In a robot's spring balancer, a hollow rod with a piston slides in and out of a closed barrel. It needs a fixed guide inside it, held only by the barrel's end cap. Zero is the cap's outer face, plus into the barrel.

The cap is 12 mm thick, of weldable steel, with a 28 mm hole on the barrel's axis. The rod carries two self-lubricating bronze bushes of 28 mm bore, together 60 long. They travel between 19 and 326. Further in, the rod's bore is 33 mm, and a threaded shank inside it comes as near as 569.

The barrel hangs on trunnions at 224, and the rod's outer end on a pin. The weight of barrel, rod and springs so presses on the bushes with up to about 430 N sideways. The barrel's other end has its own bush for the rod, and welding may put the two slightly out of line. No lubrication in service. Annual need: 200.

The bushes run dry, so the guide needs a hard, smooth surface: drawn S355 tube, faced and chamfered, then ground and hard-chromed. S355 also welds to the cap. The first 16 mm, outside the cap and in its hole, must stay free of chrome, which would make the seam crack and give off poisonous fumes. The bushes never come that far.

The outside is 27.7 mm, which gives 0.3 mm of play in the bushes. A closer fit could bind with the bush at the barrel's other end once the cap is welded.

The bore is 20. With the bushes fully out, the tube is a cantilever 290 mm long from the root of its seam, 6 mm deep in the cap's hole, to their middle: 430 N x 290 mm = 125 N m, over 1,520 mm³, is 82 MPa, under a quarter of S355's yield strength. It bends about 0.79 mm there.

The tube stands 4 mm out of the cap, which leaves an edge for the weld on the outside, away from the sliding surface. It ends at 494, beyond the bushes' whole travel and 75 mm short of the shank. Both ends have 1 mm chamfers, so that the bushes slide on without damage.

As drawn, with a plain hole in the cap, the seam is too weak. It is bent anew with each stroke, and a mere 3 mm fillet on that edge, with a throat of 2.1 mm, would take about 100 MPa at full stroke and crack in time. So the cap's designer is asked to bevel the hole from outside, 6 mm deep at 45°, which opens it to 40 mm at the face. The seam then fills the bevel, which leaves about 35 MPa; until the hole is bevelled, no tube should be welded in. A jig holds the tube square to the cap until the seam is cold: the bevel leaves only 6 mm of the hole to guide it, over which 0.3 mm of play would let it lean about 24 mm at its far end.

The model, in build123d:

```python
"""Guide tube, along z. Zero is the axis of the barrel's trunnions: the cap's outer face lies at z = -224, and plus is into the barrel."""

import math
from itertools import pairwise
from typing import NamedTuple
from build123d import *

class Side(NamedTuple):
    """A face of a piece: the way it looks, its coordinate along that way, and its centre in the two other coordinates."""

    way: str
    level: float
    centre: tuple = (0, 0)

    def point(self, spot=(0, 0), out=0):
        place = [c + s for c, s in zip(self.centre, spot)]
        place.insert("xyz".index(self.way[1]), self.level + (out if self.way[0] == "+" else -out))
        return Vector(*place)

    def plane(self, spot=(0, 0), out=0):
        return Plane(self.point(spot, out), x_dir=(0, 1, 0) if self.way[1] == "x" else (1, 0, 0), z_dir=self.point(out=1) - self.point())

    def sunk(self, depth):
        return self._replace(level=self.level - (depth if self.way[0] == "+" else -depth))


class Seat(NamedTuple):
    """A round machined face or bore. A fit is held to H7 and has a lead-in."""

    side: Side
    d: float
    depth: float = 0
    fit: bool = False
    above: float = 8


class Flat(NamedTuple):
    """A machined face or pocket floor, bounded by a belt round circles."""

    side: Side
    circles: list
    above: float = 8


class Groove(NamedTuple):
    """A ring-shaped undercut from the diameter of its mouth to that of its floor, which starts at the side's level."""

    side: Side
    mouth: float
    floor: float
    width: float


class Lead(NamedTuple):
    """A cone that leads onto a boss of diameter d. It starts at the side's level; angle is that to the axis."""

    side: Side
    d: float
    length: float
    angle: float

    def radius(self, depth):
        return self.d / 2 - (self.length - depth) * math.tan(math.radians(self.angle))


def polar(radius, angle):
    return radius * math.cos(math.radians(angle)), radius * math.sin(math.radians(angle))


LEAD_IN = 0.8
BALANCER_ENDS = (-224, 380)
GUIDE_D = 28
WELDED_PLAY = 0.3


def level(z):
    return Plane.XY.offset(z)


def side_view(y):
    """Sketches in x and z; the normal points to -y."""
    return Plane.XZ.offset(-y)


def end_view(x):
    """Sketches in y and z."""
    return Plane.YZ.offset(x)


def belt_arcs(circles, grow=0):
    """A belt laid anticlockwise round circles (u, v, r), hollow where r is negative: each arc's start, middle, end and radius."""
    circles = [(u, v, r + grow) for u, v, r in circles]
    normals = [math.degrees(math.atan2(b[1] - a[1], b[0] - a[0]) - math.acos((a[2] - b[2]) / math.dist(a[:2], b[:2]))) for a, b in pairwise(circles + circles[:1])]
    arcs = []
    for (u, v, r), before, after in zip(circles, normals[-1:] + normals, normals):
        sweep = (after - before) % 360 if r >= 0 else -((before - after) % 360)
        arcs.append((*[(u + polar(r, before + part * sweep)[0], v + polar(r, before + part * sweep)[1]) for part in (0, 0.5, 1)], r))
    return arcs


def belt(plane, circles, grow=0):
    arcs, edges = belt_arcs(circles, grow), []
    for (start, middle, end, _), following in pairwise(arcs + arcs[:1]):
        if math.dist(start, end) > 1e-4:
            edges.append(Edge.make_three_point_arc(start, middle, end))
        if math.dist(end, following[0]) > 1e-4:
            edges.append(Edge.make_line(end, following[0]))
    return plane * Face(Wire(edges))


def rounded(points):
    """The circles of a polygon whose corners (u, v, r) are rounded."""
    if sum(a[0] * b[1] - a[1] * b[0] for a, b in pairwise(points + points[:1])) < 0:
        points = points[::-1]
    circles = []
    for before, (u, v, *r), after in zip(points[-1:] + points, points, points[1:] + points[:1]):
        a, b = ((Vector(*p[:2]) - Vector(u, v)).normalized() for p in (before, after))
        radius = r[0] if r else 0
        centre = Vector(u, v) + (a + b) * (radius / abs(a.cross(b).Z) if radius else 0)
        circles.append((centre.X, centre.Y, math.copysign(radius, b.cross(a).Z)))
    return circles


def chamfered(points):
    """The points of a polygon whose corners (r, z, c) are chamfered."""
    result = []
    for before, (u, v, *c), after in zip(points[-1:] + points, points, points[1:] + points[:1]):
        for other in (before, after) if c else ():
            part = c[0] / math.dist((u, v), other[:2])
            result.append((u + (other[0] - u) * part, v + (other[1] - v) * part))
        result += [] if c else [(u, v)]
    return result


def spin(profile, plane=Plane.XY, mode=Mode.ADD):
    """Revolves a half section (r, z, corner radius) about the plane's normal."""
    section = Plane(plane.origin, x_dir=plane.x_dir, z_dir=-plane.y_dir)
    return revolve(belt(section, rounded(profile)), Axis(plane.origin, plane.z_dir), mode=mode)


def turn(profile, plane=Plane.XY, mode=Mode.ADD):
    """Revolves a half section (r, z, chamfer) about the plane's normal."""
    spin(chamfered(profile), plane, mode)


def pilot_hole(holes):
    """Diameter and depth of what is drilled before tap or reamer."""
    if holes.kind == "tapped":
        return round(holes.d - holes.pitch + 0.001, 1), holes.depth + 3 * holes.pitch
    return (holes.d - 0.2, holes.depth + (0.5 if holes.point else 1.5)) if holes.kind == "reamed" else (holes.d, holes.depth)


def flat_plane(side):
    """The sketch plane of a side, in the piece's own two coordinates."""
    plane = {"x": end_view, "y": side_view, "z": level}[side.way[1]](side.level)
    return Plane(side.point(), x_dir=plane.x_dir, z_dir=plane.z_dir)


def cutters(feature):
    """What a seat, a flat, a groove, a lead or a pattern of holes takes away."""
    side, r = feature.side, getattr(feature, "d", 0) / 2
    if isinstance(feature, Flat):
        return [extrude(belt(flat_plane(side), feature.circles), feature.above, dir=side.plane().z_dir, mode=Mode.PRIVATE)]
    if isinstance(feature, Groove):
        inner, outer = sorted((feature.floor / 2, feature.mouth / 2 + math.copysign(1, feature.mouth - feature.floor)))
        return [spin([(inner, 0), (outer, 0), (outer, -feature.width), (inner, -feature.width)], side.plane(), Mode.PRIVATE)]
    if isinstance(feature, Lead):
        return [spin([(feature.radius(0), 0), (r + 1, 0), (feature.radius(feature.length + 0.5), -feature.length - 0.5)], side.plane(), Mode.PRIVATE)]
    if isinstance(feature, Seat):
        mouth = [(r, -LEAD_IN), (r + LEAD_IN, 0), (0, 0)] if feature.fit else [(r, feature.above), (0, feature.above)]
        return [spin([(0, -feature.depth), (r, -feature.depth), *mouth], side.plane(), Mode.PRIVATE)]
    steps = [(0, -0.5), *sorted({pilot_hole(feature), (feature.d, feature.depth), *([feature.sink] if feature.sink else [])}, reverse=True)]
    wall = [(d / 2, -z) for (_, start), (d, end) in pairwise(steps) for z in (start, end)]
    hole = spin([(0, wall[0][1]), *wall, (0, wall[-1][1] - feature.point)], mode=Mode.PRIVATE)
    return [place * hole for place in feature.places()]


def machine(*features):
    """Cuts the features into the part that is being built."""
    if features:
        add([cutter for feature in features for cutter in cutters(feature)], mode=Mode.SUBTRACT)


def key_depths(key):
    """Depth of the seat in the shaft and of the way in the hub."""
    return key[1] * 0.55, key[1] * 0.45 + 0.2


class Turned(NamedTuple):
    """A half section; circlip grooves as (z, width, floor diameter); key seats on +x as (key, z, shaft diameter); holes."""

    profile: list
    grooves: list = []
    keys: list = []
    holes: list = []


def tube(outer, inner, start, end, edge=0.5):
    return [(inner / 2, start, edge), (outer / 2, start, edge), (outer / 2, end, edge), (inner / 2, end, edge)]


# Held square in a jig and welded from outside, once the cap's hole has a bevel for the seam, 6 deep at 45 degrees
GUIDE = Turned(tube(GUIDE_D - WELDED_PLAY, 20, BALANCER_ENDS[0] - 4, 270, 1))
piece = GUIDE

with BuildPart() as part:
    turn(piece.profile)
    for z, width, floor in piece.grooves:
        turn([(floor / 2, z), (floor, z), (floor, z + width), (floor / 2, z + width)], mode=Mode.SUBTRACT)
    for key, z, d in piece.keys:
        with BuildSketch(end_view(d / 2 - key_depths(key)[0])):
            with Locations((0, z)):
                SlotOverall(key[2], key[0], rotation=90)
        extrude(amount=key[1], mode=Mode.SUBTRACT)
    machine(*piece.holes)

result = part.part
```
